Users of a small laser engraver start and stop it from two buttons at its front rail. This part holds both and takes the blow when someone hits stop.

Interfaces, with heights from the rail's axis:

- Rail: 20 mm square, edges rounded by 1.5 mm. Its front slot is 9.8 mm wide at the mouth, narrows to 6.2 mm over 1.8 mm of depth, and takes M5 slot nuts.
- Stop button: M16 thread, 30 mm head, 19 mm nut. With its tags it reaches 27 mm below its panel's top face.
- Start button: M12 thread, 15 mm collar; it reaches 21 mm below.
- Both are pressed downward. The stop sees a 100 N palm blow, which must not slide or turn the holder on the rail.
- Three thin wires arrive from under the rail.
- The bench is 40 mm below the axis.

No live tag may be touched from above or the sides. 100 a year.

The 100 N blow decides the fixing, since friction at two slot nuts shouldn't have to carry it. A tapered key, 48 mm long, fills the slot's mouth and passes the blow to the rail.

The box is 56 × 36 × 32 mm and open below, so the buttons' nuts and wires can be reached. Its depth covers the 27 mm stop button with 5 mm to spare, and it ends 18 mm above the bench. The top is 3 mm thick, the walls 2.5 mm.

The blow lands 18 mm off the rail and 11 mm off centre. It tips the box about the rail's lower edge, and the key's 45° flank pushes the box outward with up to 100 N. Together they pull the nearer M5 screw with about 175 N. In its 5 mm ear, 8 mm outside the box, bending gives 175 × 8 / 83 = 17 MPa. The thinner walls behind see more, so the blow must be tested.

It is printed on its top with the ears upright, so the layers run along the ears. A 5 mm hole in the back, 15 mm below the rail's axis, lets the wires in.

CAD program (CadQuery, mm):

```python
"""Button box. Its back lies on the rail at y = 0, with a key in the slot that takes the blow on the stop button. It is open below."""

import cadquery as cq

RAIL = 20
SLOT_MOUTH = 9.8
SLOT_THROAT = 6.2
SLOT_LIP = 8.2
M5_CLEAR = 5.5
FOOT_WALL = 5
BOX = (56, 36, 32)
BOX_WALL = 2.5
BOX_TOP = 3
BOX_R = 4
BOX_SCREWS, BOX_EAR, BOX_KEY, BOX_LEAD_Z, BOX_LEAD_D, PANEL_PLAY = 72, 16, 48, -15, 5, 0.3
STOP_BUTTON_X = -11
STOP_BUTTON_D = 16
START_BUTTON_X = 16
START_BUTTON_D = 12

top = RAIL / 2
box = (
    cq.Workplane("XY", origin=(0, -BOX[1] / 2, top - BOX[2] / 2))
    .box(*BOX)
    .edges("|Z and <Y")
    .fillet(BOX_R)
)
ears = cq.Workplane("XY", origin=(0, -FOOT_WALL / 2, 0)).box(BOX_SCREWS + BOX_EAR, FOOT_WALL, RAIL)
cavity = cq.Workplane("XY", origin=(0, -BOX[1] / 2, top - BOX_TOP - BOX[2] / 2)).box(
    BOX[0] - 2 * BOX_WALL, BOX[1] - 2 * BOX_WALL, BOX[2]
)
box = box.union(ears).cut(cavity)

mouth, throat, deep = (SLOT_MOUTH - PANEL_PLAY) / 2, (SLOT_THROAT - PANEL_PLAY) / 2, RAIL / 2 - SLOT_LIP
key = (
    cq.Workplane("YZ")
    .polyline([(0, -mouth), (deep, -throat), (deep, throat), (0, mouth)])
    .close()
    .extrude(BOX_KEY / 2, both=True)
)
box = box.union(key)

for x, d in ((STOP_BUTTON_X, STOP_BUTTON_D), (START_BUTTON_X, START_BUTTON_D)):
    box = box.copyWorkplane(cq.Workplane("XY", origin=(x, -BOX[1] / 2, top))).hole(d + PANEL_PLAY)

back_holes = (
    cq.Workplane("XZ")
    .rarray(BOX_SCREWS, 1, 2, 1)
    .circle(M5_CLEAR / 2)
    .extrude(FOOT_WALL)
)
lead_hole = cq.Workplane("XZ").center(0, BOX_LEAD_Z).circle(BOX_LEAD_D / 2).extrude(FOOT_WALL)

result = box.cut(back_holes).cut(lead_hole)
```
